At the rear of a welding robot's elbow, a toothed belt turns a hollow shaft. A cover must close the belt's case and also hold the rear end of a fixed tube that runs through the shaft and guides the torch hose. 100 a year; dust and spatter.

Datum: the shaft's axis on the case's rear face.
- The motor's axis lies at (95.2, 80) mm, so 124.3 mm away.
- The case's rim is 11 mm wide, inside an outline of radius 72 round the shaft and 52 round the motor.
- The rim has six M4 threads: at radius 66.5 round the shaft, 90, 180 and 270° from the line of centres, and at radius 46.5 round the motor, at -75, 0 and 75°.
- The tube is 45 mm outside and ends flush with the cover's outer face. It is 305.5 mm long, and its front end lies in a plain bush in the forearm, which turns round it.
- Turning parts end 4 mm inside the case's face.
- 45 mm is free behind the face.

Holding the tube square is the harder half of this job, so the cover is a stiff dish and not a sheet lid. It is milled from 6061-T6 plate: hollow and outline from one side, the outer face from the other. A hundred a year don't pay for a mould.

The dish is 22 mm high with a 5 mm skin, and its 11 mm rim matches the case. Round the shaft's axis stands a boss of 57 mm with a 45.1 mm bore. It grips the tube over 20 mm, with 0.1 mm of play for adhesive. That play alone would let the tube's front end stray by 1.5 mm, so the adhesive must set with that end in its bush. The boss stops 2 mm short of the rim's face, so it clears the turning parts by 6 mm.

The M4 heads sit in 5 mm deep counterbores, and the outer edge is rounded 4 mm, so hoses moving past find nothing to catch on.

CAD program (FreeCAD, mm):

```python
"""J4 belt cover."""

import math
import FreeCAD as App
import Part
from FreeCAD import Vector

CASE_R = 72
CASE_LOBE = 52
CASE_RIM = 11
CASE_COVER = 22
J4_MOTOR_DROP = 80
LINER_D = 45
BELT_PITCH = 5
J4_BELT = (32, 48, 90)
CLEAR = {3: 3.4, 4: 4.5, 5: 5.5, 6: 6.6, 8: 9, 10: 11, 12: 13.5, 16: 17.5}  # ISO 273, medium


def rod(d, start, end, place=Vector()):
    return Part.makeCylinder(d / 2, end - start, place + Vector(0, 0, start))


def hull(circles, grow=0):
    """The face that a band encloses round circles (x, y, radius), listed counter-clockwise."""
    def point(c, a):
        return Vector(c[0] + (c[2] + grow) * math.cos(a), c[1] + (c[2] + grow) * math.sin(a), 0)

    pairs = list(zip(circles, circles[1:] + circles[:1]))
    leave = [math.atan2(b[1] - a[1], b[0] - a[0]) - math.acos((a[2] - b[2]) / math.dist(a[:2], b[:2])) for a, b in pairs]
    edges = []
    for k, (a, b) in enumerate(pairs):
        middle = leave[k - 1] + (leave[k] - leave[k - 1]) % math.tau / 2
        edges.append(Part.Arc(point(a, leave[k - 1]), point(a, middle), point(a, leave[k])).toShape())
        edges.append(Part.LineSegment(point(a, leave[k]), point(b, leave[k])).toShape())
    return Part.Face(Part.Wire(edges))


def centres(belt):
    """The distance between a belt's two axes."""
    r1, r2 = (n * BELT_PITCH / math.tau for n in belt[:2])
    straight = (belt[2] * BELT_PITCH - math.pi * (r1 + r2)) / 4
    return straight + math.sqrt(straight ** 2 - (r2 - r1) ** 2 / 2)


J4_MOTOR_Y = math.sqrt(centres(J4_BELT) ** 2 - J4_MOTOR_DROP ** 2)
CASE_LOBES = [(0, 0, CASE_R), (J4_MOTOR_Y, J4_MOTOR_DROP, CASE_LOBE)]
CASE_SLANT = math.degrees(math.atan2(J4_MOTOR_DROP, J4_MOTOR_Y))
CASE_SCREWS = []
for (x, y, r), angles in zip(CASE_LOBES, ((90, 180, 270), (-75, 0, 75))):
    for a in angles:
        turn = math.radians(CASE_SLANT + a)
        CASE_SCREWS.append(Vector(x + (r - CASE_RIM / 2) * math.cos(turn), y + (r - CASE_RIM / 2) * math.sin(turn), 0))
COVER_SKIN, COVER_EDGE, LINER_BOSS = 5, 4, LINER_D + 12


def dished_cover(lobes, height, rim, screws):
    """A belt cover: a dish with rounded edges and sunk screws in its rim."""
    cover = hull(lobes).extrude(Vector(0, 0, height))
    top = [e for e in cover.Edges if abs(e.CenterOfMass.z - height) < 1e-4]
    cover = cover.makeFillet(COVER_EDGE, top)
    cover = cover.cut(hull(lobes, -rim).extrude(Vector(0, 0, height - COVER_SKIN)))
    for place in screws:
        cover = cover.cut(rod(CLEAR[4], 0, height, place))
        cover = cover.cut(rod(7.5, height - COVER_SKIN, height, place))
    return cover


def make_j4_belt_cover():
    cover = dished_cover(CASE_LOBES, CASE_COVER, CASE_RIM, CASE_SCREWS)
    cover = cover.fuse(rod(LINER_BOSS, 2, CASE_COVER - 1)).removeSplitter()
    return cover.cut(rod(LINER_D + 0.1, 0, CASE_COVER))


result = make_j4_belt_cover()
Part.show(result)
```
